Four 5 mm motor leads, bundled to 12 mm, enter a robot's gearbox casing through a notch in one of its flat sides, and the notch must be closed round them against spatter and dust. Taking the seam between casing and rear lid as zero, the notch runs 20 mm forwards and is 38 mm across; the lid's edge is flush with the flat and reaches 8 mm back, and solid aluminium casing continues in front. The leads pass through a standard rubber grommet for a 16 mm hole in 2 mm sheet, the lid must come off to the rear with this closure in place, and 1,500 are needed a year.

The grommet asks for 2 mm sheet and a 16 mm hole, so the panel is a flat plate of DC01, 42 × 44 mm with 4 mm corners. It is laser cut, tumbled to take off the sharp edges, and painted.

It covers the notch with 15 mm to spare in front and at least 2 mm on each side. To the rear it laps 7 mm over the lid's edge, which closes the seam as well.

Both screws, M4 in 5 mm holes, sit in the casing, 29 mm in front of the seam. None goes into the lid, so the lid slides out from under the panel. The loose holes let the panel settle against its threads.

The grommet's hole lies 10 mm from the seam, halfway along the notch, and near the middle across it, so the bundle clears the notch's edges.

The part in CadQuery (millimetres):

```python
"""Lead panel. x runs forwards, with the seam at x = 78 and the lid's rear face at x = 70.
The notch's middle is at y = 7.5, and the panel lies on the casing's flat at z = 0."""

import cadquery as cq

LID_FACE = 70
LEAD_PANEL, LEAD_ENTRY, LEAD_GROMMET = (LID_FACE + 1, 113, -15, 29), (88, 7), (12.5, 16, 19)  # the grommet's bore, groove and outside
LEAD_PANEL_BOLTS = ((107, -8), (107, 10))
THICKNESS = 2
HOOD_HOLE = 5

u0, u1, v0, v1 = LEAD_PANEL

panel = (
    cq.Workplane("XY")
    .moveTo((u0 + u1) / 2, (v0 + v1) / 2)
    .rect(u1 - u0, v1 - v0)
    .extrude(THICKNESS)
    .edges("|Z")
    .fillet(4)
    .faces(">Z")
    .workplane(origin=(0, 0, 0))
    .pushPoints([LEAD_ENTRY])
    .hole(LEAD_GROMMET[1])
    .pushPoints(LEAD_PANEL_BOLTS)
    .hole(HOOD_HOLE)
)

result = panel
```
